The blower of a small robot cleaner needs its upper housing. Datum: impeller axis, z from the floor, y forward.
- Impeller: 46 across, blade tops at z 36.2, 10,400 rpm, anticlockwise from above. Duty: 1.35 l/s at 290 Pa.
- A flat floor closes the housing from below at z 28.7. Both share screws, 2.3 mm, at (34, 11), (−39.6, 0), (19, −26.5) and (−38, −35).
- Air comes down from the dust box through a 26 mm hole on the axis. The box's underside is at z 40.05, with a soft ring seal, 3 mm wide, between.
- Air leaves rearward to a grille, 65 wide between its end posts. Its inner face lies at radius 113.4 about (0, 45).
- The box's walls limit us to x ±44 and y 34.

With the box out, a 5.6 mm finger probe must not reach the impeller. 200,000 a year.

Air must gather round the impeller and leave to the rear, in a flat space. Three quarter circles of R27, R30 and R33 widen with the rotation, then open into a duct 60 mm wide that ends about 0.4 mm short of the grille.

The roof's inner face is at z 36.8, 0.6 mm above the blades: close, to limit leakage over them. With 1.2 mm of wall the top is at z 38.0, which leaves about 2 mm for the seal.

The eye is 26 mm across. I mould its guard into the roof: a hub, a ring and eight curved spokes 1 mm thick. The largest opening passes 4.4 mm, against the 5.6 mm probe.

ABS, injection moulded, stays flat enough for that running gap. The housing is open below and its walls are drafted, so it draws straight off the core with no slides. Four lugs at the lower edge share the floor's screws.

CAD program (build123d, mm):

```python
"""Scroll."""

import math
from functools import cache
from build123d import *

DRAFT, RIB_DRAFT = 1, 0.6
THIN = 1.2
CLEAR = 2.6
EAR = 5.8
BODY_R = 115
DECK = 56
FAN_Y = -45
FAN_FLOOR = 27.5
FAN_ROOF = 36.8
EYE_D = 26
GUARD_HUB, GUARD_RING, GUARD_SPOKES = 6, 16, 8  # no opening in the eye passes 4.5, against a child's finger of 5.6
VOLUTE_R, VOLUTE_STEP, DUCT_W, DUCT_END = 27, 3, 60, 112.8
FAN_SCREWS = ((34, 11), (-39.6, 0), (19, -26.5), (-38, -35))
ADD, CUT, COMMON = Mode.ADD, Mode.SUBTRACT, Mode.INTERSECT
ON_END = (Align.CENTER, Align.CENTER, Align.MIN)


def lean(high, angle=DRAFT):
    return abs(high) * math.tan(math.radians(angle))


def polar(r, angle):
    return r * math.cos(math.radians(angle)), r * math.sin(math.radians(angle))


def rod(d, z0, z1, mode=ADD):
    with Locations((0, 0, min(z0, z1))):
        Cylinder(d / 2, abs(z1 - z0), align=ON_END, mode=mode)


def taper(d0, z0, d1, z1, mode=ADD):
    (z0, d0), (z1, d1) = sorted(((z0, d0), (z1, d1)))
    with Locations((0, 0, z0)):
        Cone(d0 / 2, d1 / 2, z1 - z0, align=ON_END, mode=mode)


def peg(d, root, tip, mode=ADD, angle=DRAFT):
    """A boss, or the hole of a core pin: d across at its tip, and wider by its draft at the root."""
    taper(d + 2 * lean(tip - root, angle), root, d, tip, mode)


def tapered(outline, root, tip, angle=DRAFT):
    """The outline at height root, narrowing by its draft toward tip."""
    pull = Plane((0, 0, root), z_dir=(0, 0, tip - root))
    with BuildPart() as prism:
        extrude(outline.moved(Location((0, 0, root))), abs(tip - root), dir=pull.z_dir)
        draft([f for f in prism.faces() if abs(f.normal_at().Z) < 0.5], pull, angle)
    return prism.part


def volute(more=0):
    """The scroll's room about the impeller's axis: three quarter circles that widen anticlockwise, then the duct."""
    step, rear = VOLUTE_STEP / 2, -BODY_R - FAN_Y - 5
    r1, r2, r3 = (VOLUTE_R + k * VOLUTE_STEP for k in range(3))
    tongue = Vector(step, step) + Vector(polar(r1, -105))
    with BuildSketch() as outline:
        with BuildLine():
            RadiusArc(tongue, (step + r1, step), -r1)
            RadiusArc((step + r1, step), (-step, step + r2), -r2)
            RadiusArc((-step, step + r2), (-step - r3, -step), -r3)
            Polyline((-step - r3, -step), (-step - r3, -15), (-DUCT_W / 2, rear), (DUCT_W / 2, rear), (DUCT_W / 2, rear + 13), tongue + Vector(-2.4, -3.4), tongue)
        make_face()
        fillet(outline.vertices().sort_by_distance(tongue)[:2], 2)
        if more:
            offset(amount=more)
    return outline.sketch


def fan_lugs(z):
    with BuildSketch(Plane.XY.offset(z)) as lugs:
        for (x, y), angle in zip(FAN_SCREWS, (195, 0, 125, 0)):
            with Locations(Location((x, y, 0), (0, 0, angle))):
                Circle(EAR / 2)
                Rectangle(7.5, EAR, align=(Align.MIN, Align.CENTER))
    extrude(lugs.sketch, THIN)


def end_duct():
    with Locations((0, -FAN_Y)):
        peg(2 * DUCT_END, 0, DECK, COMMON, RIB_DRAFT)


@cache
def make_scroll():
    low, top = FAN_FLOOR + THIN, FAN_ROOF + THIN
    with BuildPart() as scroll:
        add(tapered(volute(THIN), low, top))
        fan_lugs(low)
        add(tapered(volute(), low, FAN_ROOF), mode=CUT)
        end_duct()
        with Locations(*FAN_SCREWS):
            rod(CLEAR, low, low + THIN, CUT)
        with BuildSketch(Plane.XY.offset(FAN_ROOF)):  # the eye, guarded by a ring and curved spokes
            Circle(EYE_D / 2)
            Circle(GUARD_RING / 2 + THIN / 2, mode=CUT)
            Circle(GUARD_RING / 2 - THIN / 2)
            Circle(GUARD_HUB / 2, mode=CUT)
            with PolarLocations(0, GUARD_SPOKES):
                add(vane(2, EYE_D / 2 + 1, 40, 1), mode=CUT)
        extrude(amount=THIN, mode=CUT)
    return scroll.part


def vane(inner, outer, sweep_angle, thick):
    """A curved strip from radius inner to outer, swept back clockwise."""
    with BuildSketch() as strip:
        with BuildLine():
            middle = ThreePointArc((inner, 0), polar((inner + outer) / 2, -0.6 * sweep_angle), polar(outer, -sweep_angle), mode=Mode.PRIVATE)
        SlotArc(middle, thick)
    return strip.sketch


result = make_scroll()
```
